We need a fastener that holds a 25 mm deep fan against a fin stack and comes off with one finger, without tools. Two hold each fan, one at each side. Take the stack's centre as origin: x sideways, y toward the fan, z up from the fan's axis.

- Fan: 4.3 mm holes at x = 52.5, z = ±52.5, through a flange about 3.5 mm thick. Its outer rubber pads end at y = 57.4. Its ring is 140.8 mm in diameter. Its flanges are 136 mm across, with corners cut at 45° along x + z = 111.5; between the flanges the corners are open down to the ring.
- Stack: a groove runs up its side at y = 16.5 to 19, x = 66 to 69.5, closed toward the fan by a ridge. On the groove's other side the stack's side is at x = 68.
- Keep within x = 80.

Aim for about 5 N of pull. It is taken off and refitted many times, indoors. 80,000 a year.

One bent wire can be both spring and handle, so the clip is 1 mm spring steel, made on a wire former and blackened. Every bend has the same 2 mm radius, with straights between, so one tool forms them all.

Each end is a 6 mm hook that passes right through the flange. The hooks bear on the inner edges of their two holes, so they pinch the fan and the clip stays on it when released. From there the wire crosses the outer pad, sinking 0.2 mm into the rubber, and runs back outside the ring.

Beside the middle, two straight lengths slope into the groove and lie behind the ridge. Between them a loop 22 mm wide stands out to x = 78.5. That leaves 9.5 mm between wire and fins, room for a fingertip. With the loop's corners at x = 71.1 instead of 78 it would be 2.6 mm, room for a fingernail only. Pulling it outward frees the wire. A wire bent to the fitted shape would pull well under 1 N and hardly pinch the fan. So the program draws the clip free, as it leaves the wire former: the two lengths that lead to the groove are 16.6 mm instead of 18.6, and each hook is 2 mm nearer the middle. By a rough bending sum, 1 N at the groove moves half the clip 6.4 mm there, 1 N at the hook moves it 10.7 mm there, and either moves the other's place 7.3 mm. Each half then pulls (2 × 10.7 + 2 × 7.3) / (6.4 × 10.7 - 7.3²) = 2.4 N, and the clip about 5 N. Released, each hook still presses with 2 / 10.7 = 0.2 N, many times the clip's weight. The pull of 5 N and the finger force have to be tested on first samples.

The part in CadQuery (millimetres):

```python
"""Fan clip for the stack's -x side, drawn free, before it is stretched into the groove. The origin is the brief's, but here the fan lies toward -y."""

import math

import cadquery as cq

FIN_Y = 31
GROOVE_Y = 19
GROOVE_HOOK = 0.7
FAN_T = 25
HOLE_PITCH, HOLE_D = 105, 4.3
PAD_T = 1
PAD_SINK = 0.3
PAD_PROUD = PAD_T - PAD_SINK
CLIP_D, CLIP_BEND, CLIP_BITE, CLIP_HOOK_L = 1, 2, 0.2, 6
CLIP_FACE = FIN_Y + FAN_T + 2 * PAD_PROUD + CLIP_D / 2 - CLIP_BITE
CLIP_SEAT = GROOVE_Y - CLIP_D / 2
CLIP_HOOK = HOLE_PITCH / 2 - HOLE_D / 2 + CLIP_D / 2 - CLIP_BITE
FREE_SHORTER, FREE_PINCH = 2, 2  # the free clip is shorter toward the groove, and its hooks are nearer the middle
# The upper half as fitted, from the hook to the finger loop
CLIP_HALF = [(-52.3, CLIP_HOOK_L - CLIP_FACE, CLIP_HOOK), (-52.3, -CLIP_FACE, CLIP_HOOK), (-65.5, -CLIP_FACE, 49.3), (-66, -50, 49.3),
             (-70.8, -37, 23), (-70.4, 0.1 - CLIP_SEAT, 22), (-66.7, -CLIP_SEAT - GROOVE_HOOK, 11), (-78, -12, 11)]
FREE_HALF = ([(x, y, z - FREE_PINCH) for x, y, z in CLIP_HALF[:2]] + CLIP_HALF[2:5]
             + [(x, y - FREE_SHORTER, z) for x, y, z in CLIP_HALF[5:]])
CLIP_PATH = FREE_HALF + [(x, y, -z) for x, y, z in reversed(FREE_HALF)]


def bent_wire(points, radius):
    """Polyline through the points, with an arc of the given radius at each inner corner."""
    points = [cq.Vector(*p) for p in points]
    edges = []
    start = points[0]
    for before, corner, after in zip(points, points[1:], points[2:]):
        u = (before - corner).normalized()
        v = (after - corner).normalized()
        half = u.getAngle(v) / 2
        setback = radius / math.tan(half)
        arc_start = corner + u * setback
        arc_mid = corner + (u + v).normalized() * (radius / math.sin(half) - radius)
        arc_end = corner + v * setback
        edges.append(cq.Edge.makeLine(start, arc_start))
        edges.append(cq.Edge.makeThreePointArc(arc_start, arc_mid, arc_end))
        start = arc_end
    edges.append(cq.Edge.makeLine(start, points[-1]))
    return cq.Wire.assembleEdges(edges)


path = bent_wire(CLIP_PATH, CLIP_BEND)
clip = (
    cq.Workplane("XZ", origin=CLIP_PATH[0])
    .circle(CLIP_D / 2)
    .sweep(path, transition="transformed")
)

result = clip
```
